Oily steel sheet, 1 mm thick and bowed to a 300 mm radius, is gripped at −0.6 bar by a vacuum cup whose soft part this is; it must seal inside a 145 mm circle, offer 660 N of vacuum times area and be changed by hand, 5,000 a year. It fits a 14 mm thick metal disc (heights from its underside): a 79 mm flange up to 10.4 mm, with a groove behind its rim, 61 mm inside, 73.4 mm outside at the mouth and 75.4 mm at its floor, 6.4 mm up; an underside relieved by 1.2 mm outside 60 mm; and a central hub, 18.2 mm over a barb 1.5 mm high, coned to 16.7 mm at its end, and 16.6 mm above it, in a 28.8 mm recess 4 mm deep. Air ports 14 mm across lie at the centre and 22 mm off it; square to the second, clockwise of it seen from above, a 6.2 mm keyway 4 mm deep ends 28.6 mm out.

Oil calls for nitrile rubber, compression moulded at 55 Shore A so that the ring can stretch off its core and over the flange.

- **Outer lip.** At 125 mm it gives 12,272 mm² × 0.06 = 736 N, and it flattens to about 130 mm. Its edge hangs 7.5 mm below the inner lip, against 6.6 mm of bow.
- **Support.** Pads 1 mm proud of the floor back the thin sheet, and 6 mm channels between them carry the air.
- **Vents.** Four 1.5 mm vents cross the inner lip. If it closed, only its 85 mm circle would surely hold vacuum, 340 N.
- **Collar.** The pocket is 0.6 mm a side under the flange, so it seals by stretch. A hook hangs behind the rim, and the 63 mm bore stretches 25 % to go on.
- **Middle.** A boss snaps behind the barb and holds the floor up. A 6 mm key keeps the second hole under its port.

CAD program (CadQuery, mm):

```python
"""Sealing ring. Its heights count from the outer lip's edge; the disc's underside lies 11.5 mm above that, at DISC_Z."""

import math
import cadquery as cq

LIP_D = 125  # the edge that meets the work
INNER_LIP_D = 85
HEIGHT = 25.5
STROKE = 7.5  # until the inner lip meets the work
PORT_OFFSET = 22
DISC_T = 14  # the second port's thread runs right through
DISC_Z = HEIGHT - DISC_T
TOP_D = 61
FLANGE_D = 79
RIDGE_H = 10.4
GROOVE_H = 6.4  # floor of the groove behind the ridge
GROOVE_W = 6.2  # mouth of that groove, wide enough to admit a 6 mm dovetail cutter
DOVETAIL_ANGLE = 76  # the ridge leans over the collar's hook
STEP_D = 60  # outside this the underside is relieved for the step in the rubber floor
STEP_H = 1.2
HUB_D = 18.2  # over its barb
LEAD_ANGLE = 30  # of the cones on hub and rubber boss, which start the snap
BARB = 0.8  # square shoulder behind that cone
BARB_H = 1.5
KEY_D = 6
KEY_H = 3
KEY_LEAD = 1
KEY_OFFSET = 25  # along x, over an air channel, where no pad needs backing
LIP_RIM_D = 126.3  # upper corner of the lip's blunt edge
LIP_RIM_Z = 1.2
LIP_UNDER_ANGLE = 26  # flatter than the top, so the lip thins toward its edge
LIP_TOP_ANGLE = 31
LIP_ROOT_D = 87
LIP_BLEND_R = 7
INNER_LIP_FOOT_D = 81
NECK_D = 86.6
RIB_ZS = (17.2, 16.1, 15)  # three fine ribs round the neck
RIB_R = 0.7
RIB_H = 0.15
NECK_GROOVE_D = 85.2
NECK_GROOVE_Z = (18.2, 19.8)
COLLAR_D = 87.4
COLLAR_TOP_D = 86
COLLAR_Z = 25
COLLAR_R = 2.8
COLLAR_BORE_D = 63
HUG = 0.6  # the pocket is moulded smaller than the flange by so much a side, and seals on it
HOOK_PLAY = 0.4  # eases the ridge in behind the hook, and closes as the flange stretches the collar
RELIEF_D = 80.4  # a round groove at the foot of the pocket, which leaves a wall of 3.6
RELIEF_H = 2.8  # its roof slopes at 45 degrees, so that it strips off the core
RELIEF_R = 0.9
SOFT_R = 0.5
FINE_R = 0.25
FLOOR_Z = 9.5  # underside of the floor, between the pads
MEMBRANE_D = (25.8, 35.6)
MEMBRANE_DEPTH = 0.6
BOSS_D = 24.4  # stands inside the pocket, round the centre hole
BOSS_H = 3.4
BOSS_LEAD = 1.3  # height of the boss's cone, whose mouth is 0.5 a side wider than the hub's flat end
BEAD_PLAY = 0.2  # between the boss's bead and the barb
OVERTRAVEL = 0.5  # room under the hub's end, so that the bead can be pushed past the barb
HUB_HUG = 0.2  # the bead is moulded smaller than the hub's neck by so much a side
HOLE_D = 15
PAD_Z = 8.5
CENTRE_PADS = (5.5, 12.7, 4)  # the centre hole trims them
NARROW_PADS = (18, 20.8, 8)
MIDDLE_PADS = (22.6, 28, 8)
BROAD_PADS = (32, 39.4, 8)
CHANNEL_W = 6
PAD_CORNER_R = 1
VENTS = 4  # in line with the channels that run through to the centre port
VENT_W = 1.5  # stays open when the lip is squeezed
VENT_Z = 9  # the roof: above the pads' faces, and short of the outer lip's root
LIP_ROOT_Z = (LIP_D - LIP_ROOT_D) / 2 * math.tan(math.radians(LIP_UNDER_ANGLE))
NECK_FOOT_Z = LIP_RIM_Z + (LIP_RIM_D - NECK_D) / 2 * math.tan(math.radians(LIP_TOP_ANGLE))
BLEND_TOP_Z = NECK_FOOT_Z + LIP_BLEND_R * math.tan(math.radians(90 - LIP_TOP_ANGLE) / 2)
LEAN = 1 / math.tan(math.radians(DOVETAIL_ANGLE))
RIDGE_D = TOP_D + 2 * GROOVE_W  # inside the ridge
RIDGE_FOOT_D = RIDGE_D + 2 * LEAN * (RIDGE_H - GROOVE_H)
HUB_NECK_D = HUB_D - 2 * BARB
LEAD_SLOPE = math.tan(math.radians(LEAD_ANGLE))
BEAD_Z = DISC_Z + BARB_H + BEAD_PLAY


def rounded_outline(corners):
    """A closed half section through corners (r, z) or (r, z, fillet radius)."""
    section = cq.Sketch().polygon([c[:2] for c in corners + corners[:1]])
    for r, z, radius in [c for c in corners if len(c) == 3]:
        section = section.vertices(cq.NearestToPointSelector((r, z, 0))).fillet(radius).reset()
    return section


def neck_radius(z):
    """The neck's radius at height z, where it may already flare into the lip."""
    drop = max(BLEND_TOP_Z - z, 0)
    return NECK_D / 2 + LIP_BLEND_R - math.sqrt(LIP_BLEND_R**2 - drop**2)


def ring_section():
    """Half section of the sealing ring, without its pads and holes."""
    groove_low, groove_high = NECK_GROOVE_Z
    membrane_in, membrane_out = (size / 2 for size in MEMBRANE_D)
    pocket_r, bead_r, step_z = FLANGE_D / 2 - HUG, HUB_NECK_D / 2 - HUB_HUG, DISC_Z + STEP_H
    return rounded_outline([
        # floor, thinned to a membrane round the centre boss
        (0, FLOOR_Z),
        (membrane_in, FLOOR_Z),
        (membrane_in, FLOOR_Z + MEMBRANE_DEPTH, SOFT_R),
        (membrane_out, FLOOR_Z + MEMBRANE_DEPTH, SOFT_R),
        (membrane_out, FLOOR_Z),
        # inner lip
        (INNER_LIP_FOOT_D / 2, FLOOR_Z, SOFT_R),
        (INNER_LIP_D / 2 - FINE_R, STROKE, FINE_R),
        (INNER_LIP_D / 2 + FINE_R, STROKE, FINE_R),
        # outer lip
        (LIP_ROOT_D / 2, LIP_ROOT_Z, SOFT_R),
        (LIP_D / 2, 0),
        (LIP_RIM_D / 2, LIP_RIM_Z),
        (NECK_D / 2, NECK_FOOT_Z, LIP_BLEND_R),
        # neck and collar
        (NECK_D / 2, groove_low, FINE_R),
        (NECK_GROOVE_D / 2, groove_low, FINE_R),
        (NECK_GROOVE_D / 2, groove_high, FINE_R),
        (COLLAR_D / 2, groove_high, SOFT_R),
        (COLLAR_TOP_D / 2, COLLAR_Z, COLLAR_R),
        (COLLAR_BORE_D / 2, COLLAR_Z, SOFT_R),
        # hook, which hangs behind the disc's ridge
        (COLLAR_BORE_D / 2, DISC_Z + GROOVE_H, SOFT_R),
        (RIDGE_FOOT_D / 2 - HOOK_PLAY, DISC_Z + GROOVE_H, SOFT_R),
        (RIDGE_D / 2 - HOOK_PLAY, DISC_Z + RIDGE_H, SOFT_R),
        # pocket
        (pocket_r, DISC_Z + RIDGE_H, SOFT_R),
        (pocket_r, step_z + RELIEF_H, SOFT_R),
        (RELIEF_D / 2, step_z + RELIEF_H - (RELIEF_D / 2 - pocket_r), RELIEF_R),
        (RELIEF_D / 2, step_z, RELIEF_R),
        (STEP_D / 2 + STEP_H, step_z, SOFT_R),
        (STEP_D / 2, DISC_Z, FINE_R),
        # centre boss, whose bead snaps behind the hub's barb and holds the floor up
        (BOSS_D / 2, DISC_Z, SOFT_R),
        (BOSS_D / 2, DISC_Z + BOSS_H, SOFT_R),
        (bead_r + LEAD_SLOPE * BOSS_LEAD, DISC_Z + BOSS_H, FINE_R),
        (bead_r, DISC_Z + BOSS_H - BOSS_LEAD, FINE_R),
        (bead_r, BEAD_Z, FINE_R),
        (HUB_D / 2, BEAD_Z, FINE_R),
        (HUB_D / 2, DISC_Z - OVERTRAVEL, SOFT_R),
        (0, DISC_Z - OVERTRAVEL),
    ])


def pad_row(inner, outer, count):
    """A ring of pads, parted by straight air channels."""
    row = cq.Sketch().circle(outer).circle(inner, mode="s")
    for i in range(count // 2):
        row = row.rect(LIP_D, CHANNEL_W, angle=360 / count * i, mode="s")
    return row.vertices().fillet(PAD_CORNER_R).reset()


section = (
    ring_section()
    .push([(neck_radius(z) + RIB_H - RIB_R, z) for z in RIB_ZS])
    .circle(RIB_R)
    .reset()
    .clean()
)
rows = [pad_row(*row) for row in (CENTRE_PADS, NARROW_PADS, MIDDLE_PADS, BROAD_PADS)]

ring = cq.Workplane("XZ").placeSketch(section).revolve(360, (0, 0, 0), (0, 1, 0))
pads = (
    cq.Workplane("XY", origin=(0, 0, FLOOR_Z))
    .placeSketch(*rows)
    .extrude(PAD_Z - FLOOR_Z)
    .faces("<Z")
    .edges()
    .fillet(SOFT_R)
)
holes = (
    cq.Workplane("XY", origin=(0, 0, DISC_Z))
    .pushPoints([(0, 0), (0, PORT_OFFSET)])
    .circle(HOLE_D / 2)
    .extrude(PAD_Z - DISC_Z)
)
key = (
    cq.Workplane("XY", origin=(KEY_OFFSET, 0, DISC_Z))
    .circle(KEY_D / 2)
    .extrude(KEY_H)
    .faces(">Z")
    .edges()
    .chamfer(KEY_LEAD)
)
vent = (
    cq.Workplane("YZ", origin=(INNER_LIP_FOOT_D / 2, 0, STROKE))
    .rect(VENT_W, 2 * (VENT_Z - STROKE))
    .extrude((LIP_ROOT_D - INNER_LIP_FOOT_D) / 2)
    .edges("|X")
    .fillet(SOFT_R)
)

ring = ring.union(pads).cut(holes).union(key)
for i in range(VENTS):
    ring = ring.cut(vent.rotate((0, 0, 0), (0, 0, 1), 360 / VENTS * i))

result = ring
```
